A drone stands on two skids, and this leg holds a skid at the rear left and front right corners, 120 a year. Take the centre of its level top face, welded under a bracket, as the datum: the skid's axis, a level 28 mm tube running fore and aft, passes 298 mm below, 137 mm further outboard and 108 mm further toward the aircraft's end. A cross brace to the opposite leg is welded on 150 mm below the datum. In a hard landing the skid pushes up with 300 N at this leg, on grass and in the wet.

The brace ties the two legs together, and the skid ties front to rear, so bending is greatest at the brace. From there the foot stands another 68 mm outboard: 300 N × 0.068 m = 20 N m.

A 25 × 2 mm tube in 6061-T6 has a section modulus of 770 mm³ and sees 26 MPa. That leaves room for uneven landings beside a weld, where this alloy loses about half its strength.

The tube is sawn to length. Its top is cut to the level plane of the bracket, and its foot is notched to the skid at 72 degrees with 0.1 mm of gap, so the weld has little to fill. The two cuts are turned to each other for these corners only; the other diagonal pair needs the opposite hand. A 3 mm hole lets the air out while the ends are welded shut.

CAD program (build123d, mm):

```python
"""Leg B. The origin is the centre of the top face; X runs down the tube's axis to the skid, and Z points toward the aircraft's end."""

import math
from build123d import *

POST_R = 245
ROOT_GAP = 0.1
NOTCH_LAND = 1.5
VENT_D = 3
FLOOR_Z = 350
FLOOR_Y = POST_R
RAIL_H = 30
SKID_D = 28
SKID_Y = 380
LEG_D = 25
LEG_WALL = 2
LEG_FOOT_X = 312
BRACKET_X = 204
BRACKET_FOOT = 8
LEG_TOP = Vector(BRACKET_X, FLOOR_Y - 2, FLOOR_Z - RAIL_H - BRACKET_FOOT)
LEG_FOOT = Vector(LEG_FOOT_X, SKID_Y, SKID_D / 2)
HIGH = (Align.CENTER, Align.CENTER, Align.MAX)


def notch_start(d, mate, angle):
    """How far from the node a notched tube is sawn off, so that its tips keep a land."""
    a, r, big = math.radians(angle), d / 2, mate / 2 + ROOT_GAP
    turns = [math.radians(t) for t in range(0, 181, 5)]
    nearest = min((math.sqrt(big**2 - (r * math.sin(t)) ** 2) - r * math.cos(t) * math.cos(a)) / math.sin(a) for t in turns)
    return round(2 * (nearest + NOTCH_LAND)) / 2


def tube(d, wall, length, start=None, end=None, vent=None):
    """A tube along X between two nodes. An end is square (None), cut to a plane (its normal), or notched (the mate's diameter, and its angle from X toward Z)."""
    x0 = notch_start(d, *start) if isinstance(start, tuple) else -d if start else 0
    x1 = length - notch_start(d, *end) if end else length
    with BuildPart() as part:
        with BuildSketch(Plane.YZ.offset(x0)):
            Circle(d / 2)
            Circle(d / 2 - wall, mode=Mode.SUBTRACT)
        extrude(amount=x1 - x0)
        if isinstance(start, Vector):
            split(bisect_by=Plane((0, 0, 0), z_dir=start))
        for x, notch in ((0, start), (length, end)):
            if isinstance(notch, tuple):
                with Locations(Location((x, 0, 0), (0, 90 - notch[1], 0))):
                    Cylinder(notch[0] / 2 + ROOT_GAP, 8 * d, mode=Mode.SUBTRACT)
        if vent:  # lets the air out while it is welded
            with Locations((vent, 0, 0)):
                Cylinder(VENT_D / 2, d, align=HIGH, mode=Mode.SUBTRACT)
    return part.part


def along(a, b, up):
    """The place of a tube from a to b, its Z toward up."""
    x = (Vector(b) - Vector(a)).normalized()
    return Plane(a, x_dir=x, z_dir=Vector(up) - x * Vector(up).dot(x)).location


def corner(point, sx, sy):
    return Vector(point.X * sx, point.Y * sy, point.Z)


LEG_WAY = (LEG_FOOT - LEG_TOP).normalized()
LEG_SKID_ANGLE = math.degrees(math.acos(LEG_WAY.X))
VENT_AT = 70


def leg_place(sx, sy):
    return along(corner(LEG_TOP, sx, sy), corner(LEG_FOOT, sx, sy), (sx, 0, 0))


def leg_sizes(hand):
    down = Plane(leg_place(1, hand)).to_local_coords(corner(LEG_TOP, 1, hand) - Vector(0, 0, 1))
    return dict(d=LEG_D, wall=LEG_WALL, length=(LEG_FOOT - LEG_TOP).length, start=down, end=(SKID_D, LEG_SKID_ANGLE), vent=VENT_AT)


result = tube(**leg_sizes(-1))
```
